Binocular eyepieces need a soft cup that keeps side light out and sets the eye at the right distance. Spectacle wearers need it out of the way, without taking it off.

It mounts on a plastic ring. Take the ring's shoulder, 38.7 across, as zero and measure toward the eye: the seat is 36.6 in diameter and 5 mm long, and the ring ends there. The opening must leave the 22 mm eye lens free, of which 19.5 mm shows. The cup is pressed against the face, and sees sweat and sun for years. It is folded and unfolded many times. Two per instrument makes 100,000 a year.

To be out of the way yet never lost, the cup rolls down over itself. That calls for thin rubber: EPDM, compression moulded, which withstands sun and sweat.

A band 5 mm long and 1.1 thick is glued on the seat, nearly flush with the shoulder. Just behind the ring's end the wall thins to about 0.85 mm. This waist is where it folds, clear of the hard edge. From there a cone runs 5.3 mm further and narrows to 35 mm across. Rolled back, it is about as long as the band it lies on.

The lip thickens to 1.3 mm and its edges are rounded 0.5, for comfort against the face. The cup stands 12.5 mm from the shoulder, so 7.5 mm beyond the ring. Its opening is over 32 mm, far wider than the eye lens.

The part in OpenSCAD (millimetres):

```openscad
// Eyecup. A thin cone that rolls down over its own band, about the waist just behind the ring; z = 0 on the ring's shoulder.

$fn = 96;

CELL_END = 101.5;
CUP_SEAT = 96.5;
CUP_SEAT_D = 36.6;
CUP_D = 35;
CUP_END = 109;
CUP_WALL = 1.1;
LIP_R = 0.5;

seat = CUP_SEAT_D / 2;
band = CELL_END - CUP_SEAT;
top = CUP_D / 2;
height = CUP_END - CUP_SEAT;

function unit(v) = v / norm(v);

// Arc that rounds the convex corner p between a and b, counterclockwise.
function rounded(a, p, b, r, steps = 16) =
    let (
        u = unit(a - p),
        v = unit(b - p),
        half = acos(u * v) / 2,
        centre = p + unit(u + v) * r / sin(half),
        start = atan2(-u[1], -u[0]) - 90,
        sweep = 180 - 2 * half
    )
    [for (i = [0 : steps])
        let (t = start + sweep * i / steps)
        centre + r * [cos(t), sin(t)]];

outer_waist = [seat + 0.15, band + 2.2];
outer_lip = [top, height];
inner_lip = [top - CUP_WALL - 0.2, height];
inner_waist = [seat - 0.7, band + 2.2];

// Half section of a round piece, from [radius, z] corners.
module cup() {
    rotate_extrude()
        polygon(concat(
            [
                [seat, 0],
                [seat + CUP_WALL, 0],
                [seat + CUP_WALL - 0.1, band],
                [seat + 0.2, band + 1.2],
                outer_waist
            ],
            rounded(outer_waist, outer_lip, inner_lip, LIP_R),
            rounded(outer_lip, inner_lip, inner_waist, LIP_R),
            [
                inner_waist,
                [seat - 0.65, band + 0.9],
                [seat - 0.1, band]
            ]
        ));
}

cup();
```
